The left front wheel of a 13 kg robotic mower hangs on this arm. Datum: the pivot axis on the mower's centre line; x outward, y rearward, z up, mm.

The arm swings on a fixed 12 mm shaft, in two flanged bushes, 19 across and 6 long, between x = 86 and 122. The wheel motor's axle lies at y = 70, z = 31. Its shoulder meets the arm at x = 132, and a stub 12 across with two flats 10 apart enters 11.5 deep, tapped M6.

A 16 mm coil spring presses down at (106, 108, 5). The hull's floor is at z = 51. A buffer under it, above the axle, ends the upward swing at 4 degrees; a rib at z = 33.5, from y = −30 to −6, must end the downward swing at 4. An 8 x 3 magnet belongs at (−19, 24) in y and z, facing inward.

Worst loads: 130 N up at the wheel, x = 188; 12 N m of motor torque. Wet. 30,000 a year.

The wheel stands 82 mm outside the arm's mid-plane, so 130 N twists the arm with 10.7 N m. That, more than bending, sets the section: a 4 mm web inside a rim about 3.5 mm thick and 18 mm wide. The twist stresses it to about 40 MPa, which A380 carries.

Die casting gives the web, the bosses and the pockets in one shot, parted along the mid-plane with draft both ways. The inside corners where the web meets the rim and the bosses, and at the horn's root, have a radius of 1.5 mm, since sharp ones start cracks in the casting and in the die. The horn's front edge has none: it runs almost straight into the pivot's barrel. The corners where that barrel and the axle boss rise from the rim's side faces are still drawn sharp, and must change before the die is made: they need a radius of 0.8 mm, which the ledge round them, 0.9 mm wide at its narrowest, has room for. The magnet's pocket has 1 degree of draft, from 8.15 mm across at its floor to 8.25 at its mouth; a straight one would drag on the die's core. Only the pivot bore is cut: cast at 17.4 mm and bored to 19 for the bushes. Its barrel is 36 mm long, to spread the bushes against the twist.

The axle's flatted seat is cast, so the flats take the motor's torque. A pocket behind it, 18.4 mm across, takes a washer and screw.

The axle boss itself meets the buffer. A horn ahead of the pivot meets the rib when the wheel hangs, and holds the magnet. A small peg centres the spring.

CAD program (CadQuery, mm):

```python
"""Left arm."""

import math
import cadquery as cq

COVE = 1.5  # inside corners of the casting
GLUE = 0.15
DRAFT, LEAST_DRAFT = math.tan(math.radians(1)), math.tan(math.radians(0.6))
WHEEL_R = 100
PIVOT_Y = -70
PIVOT_Z = 69
KNUCKLE_D = 31
KNUCKLE_X = (86, 122)
BUSH_D = 19
ARM_X, ARM_HALF, HUB_X, AXLE_D, AXLE_FLATS = 106, 9, 132, 12, 10
AXLE_AT = (-PIVOT_Y, WHEEL_R - PIVOT_Z)
ARM = [(-6, -11, 6), (119, -9, 2.5), (119, 5, 2.5), (92, 5, 5), (76, 40, 8), (58, 38, 8), (-9, 11, 6)]  # y, z from the pivot
LIFT_MAGNET, AXLE_BOSS_D, SPRING_SEAT = (-19, 24), 26, (108, 5)
AXLE_L = 12
AXLE_POCKET_D = 18.4
ARM_POCKET = [(15.2, -7.1, 2.5), (115.4, -5.5, 2.5), (115.4, 1.4, 2.5), (89.7, 1.4, 8), (80.5, 21.4, 2.5), (71.8, 14.7, 12), (56.4, 21.9, 12), (55.9, 33.3, 2.5),
              (8.8, 14.3, 2.5), (18.6, 5.3, 14)]  # on each side of the web: 3.6 inside the arm's outline, and 1 clear of the bosses
ARM_HORN = [(-14.5, -4.5), (-23.3, 22.5, 8), (-22, 33.5, 2), (-7, 33.5, 2), (3.2, 15.27, COVE), (8, 16.75)]  # runs out along the barrel in front, and along the rim behind
DROOP = 4


def outline(workplane, points, inset=0):
    """A closed outline of (u, v, corner radius) on the workplane, moved inward by inset."""
    spots = [cq.Vector(p[0], p[1], 0) for p in points]
    area = sum(a.cross(b).z for a, b in zip(spots, spots[1:] + spots[:1]))
    inward = cq.Vector(0, 0, math.copysign(1, area))
    corners = []
    for k, spot in enumerate(spots):
        a = (spot - spots[k - 1]).normalized()
        b = (spots[(k + 1) % len(spots)] - spot).normalized()
        corner = spot + inward.cross(a + b) * (inset / (1 + a.dot(b)))
        r = points[k][2] if len(points[k]) > 2 else 0
        if r:
            r -= math.copysign(1, a.cross(b).dot(inward)) * inset
        reach = r * math.tan(a.getAngle(b) / 2)
        corners.append((corner - a * reach, corner + b * reach, r))

    path = workplane.moveTo(corners[0][1].x, corners[0][1].y)
    for start, end, r in corners[1:] + corners[:1]:
        path = path.lineTo(start.x, start.y)
        if r:
            path = path.tangentArcPoint((end.x, end.y), relative=False)
    return path.close()


def stack(points, *levels):
    """A drafted body: one outline in y and z at several levels (x, inset)."""
    rims = [outline(cq.Workplane("YZ", origin=(x, 0, 0)), points, inset).val() for x, inset in levels]
    return cq.Workplane(obj=cq.Solid.makeLoft(rims, True))


def turned(profile, at=(0, 0)):
    """A body of revolution along x from its half section (x, radius, corner radius)."""
    return outline(cq.Workplane("XY", origin=(0, *at)), profile).revolve(360, (0, 0, 0), (1, 0, 0))


def peg(d, h0, h1, at=(0, 0), draft=DRAFT):
    """A boss or a cored hole: d across at h0, narrowing toward h1; a negative draft widens it."""
    return turned([(h0, 0), (h0, d / 2), (h1, d / 2 - abs(h1 - h0) * draft), (h1, 0)], at)


def barrel(d, lo, hi, at=(0, 0)):
    """A boss drafted both ways from the die parting at x = ARM_X."""
    return turned([(lo, 0), (lo, d / 2 - (ARM_X - lo) * DRAFT), (ARM_X, d / 2), (hi, d / 2 - (hi - ARM_X) * DRAFT), (hi, 0)], at)


def arm_blank():
    """The left swing arm as cast, about its pivot: the die parts at x = ARM_X."""
    (x0, x1), mid, cast = KNUCKLE_X, ARM_X, 2 * DRAFT

    arm = stack(ARM, (mid - ARM_HALF, ARM_HALF * DRAFT), (mid, 0), (mid + ARM_HALF, ARM_HALF * DRAFT))
    room = stack(ARM_POCKET, (mid + 2, 0), (mid + 10, -8 * cast)).faces("<X").edges().fillet(COVE)
    arm = arm.cut(room).cut(room.mirror("YZ", (mid, 0, 0)))

    arm = arm.union(barrel(KNUCKLE_D, x0, x1))
    arm = arm.union(barrel(AXLE_BOSS_D, mid - ARM_HALF - 1, HUB_X, AXLE_AT))

    root = KNUCKLE_D / 2 - 0.13  # just under the barrel's skin
    fin = turned([(mid - 5, 0), (mid - 5, root), (mid - 3, root, COVE), (mid - 3, 45), (mid + 3, 45), (mid + 3, root, COVE), (mid + 5, root), (mid + 5, 0)])
    horn = stack(ARM_HORN, (mid - 6, 6 * DRAFT), (mid, 0), (mid + 6, 6 * DRAFT)).intersect(fin)
    arm = arm.union(horn.rotate((0, 0, 0), (1, 0, 0), DROOP))  # the horn, 6 thick, widens into the barrel

    y, z = SPRING_SEAT
    seat = [(y - 5.8, z - 1), (y + 5.8, z - 1), (y + 5, z + 8, 2), (y - 5, z + 8, 2)]
    arm = arm.union(stack(seat, (mid - 2, 0.1), (mid, 0), (mid + 2, 0.1)))  # centres the spring

    arm = arm.cut(peg(AXLE_POCKET_D, HUB_X - AXLE_L, mid - 11, AXLE_AT, -DRAFT))
    arm = arm.cut(peg(8 + GLUE, mid, mid - 4, LIFT_MAGNET, -DRAFT))

    # the axle's hole, with two flats
    h0, h1 = HUB_X - AXLE_L - 2, HUB_X + 2
    near = AXLE_FLATS / 2 + 0.02
    far = near + (h1 - h0) * LEAST_DRAFT
    flats = (
        cq.Workplane("XY", origin=(0, *AXLE_AT))
        .polyline([(h0, -near), (h1, -far), (h1, far), (h0, near)])
        .close()
        .extrude(9, both=True)
    )
    return arm.cut(peg(AXLE_D + 0.15, HUB_X - AXLE_L - 1, HUB_X + 1, AXLE_AT, -DRAFT).intersect(flats))


bore = cq.Workplane("YZ", origin=(KNUCKLE_X[0] - 1, 0, 0)).circle(BUSH_D / 2).extrude(KNUCKLE_X[1] - KNUCKLE_X[0] + 2)

result = arm_blank().cut(bore)
```
